Background: a rocking track unit ends its swing when a peg on its inboard side meets a rubber buffer. A crossbar through the unit's frame carries that peg. Distances are along the bar from the middle of the track.

1. The bar passes through steel frame plates and is joined rigidly to them. The last plate on the inboard side ends at 50 mm.
2. An arm plate lies against each end of the bar, at 176 mm inboard and 176 mm outboard.
3. Outboard, an M10 screw holds the arm. Inboard, one M16 screw clamps both arm and peg.
4. The buffer pushes the peg sideways with up to 4.5 kN, centred 228 mm inboard, from either direction.
5. The unit works in sea water and sand.
6. Sixteen bars are needed a year.

From the last frame plate to the buffer is a lever of 178 mm, so the bar must take 4.5 kN × 178 mm = 801 N m. That settles its diameter. A 25 mm bar would see 522 N/mm², above the 345 at which S355 of this thickness yields. At 35 mm the section modulus is 4,209 mm³ and the stress is 190 N/mm².

S355 welds readily to the frame plates. The bar is plain round stock sawn to 352 mm, so the arms seat directly on its ends, and it has no step or groove where the bending is highest.

Each end is tapped on the axis: M10, 24 mm deep, for the outboard arm, and M16, 32 mm deep, for the peg. The larger thread goes where the buffer pries on the joint. Powder coating follows welding.

CAD program (FreeCAD, mm):

```python
"""Stop post."""

import FreeCAD as App
import Part
from FreeCAD import Vector

PITCH = {3: 0.5, 4: 0.7, 5: 0.8, 6: 1, 8: 1.25, 10: 1.5, 12: 1.75, 16: 2}  # metric coarse
DEEP = {3: 8, 4: 10, 5: 12, 6: 14, 8: 18, 10: 24, 12: 28, 16: 32}  # usual depth of a blind thread
STOP_POST_D = 35
ARM_W = 176


def tapped(d):
    """The room of a tapped hole: the drill goes three pitches further."""
    depth, pitch = DEEP[d], PITCH[d]
    core, floor = d - pitch, depth + 3 * pitch
    tip = 0.3 * core
    thread = Part.makeCylinder(d / 2, depth, Vector(0, 0, -depth))
    drill = Part.makeCylinder(core / 2, floor - depth, Vector(0, 0, -floor))
    point = Part.makeCone(0, core / 2, tip, Vector(0, 0, -floor - tip))
    return thread.fuse([drill, point])


post = Part.makeCylinder(STOP_POST_D / 2, 2 * ARM_W, Vector(0, 0, -ARM_W))
top = tapped(10).translated(Vector(0, 0, ARM_W))
bottom = tapped(16).rotated(Vector(0, 0, 0), Vector(1, 0, 0), 180).translated(Vector(0, 0, -ARM_W))
post = post.cut(top).cut(bottom).removeSplitter()

result = post
Part.show(result)
```
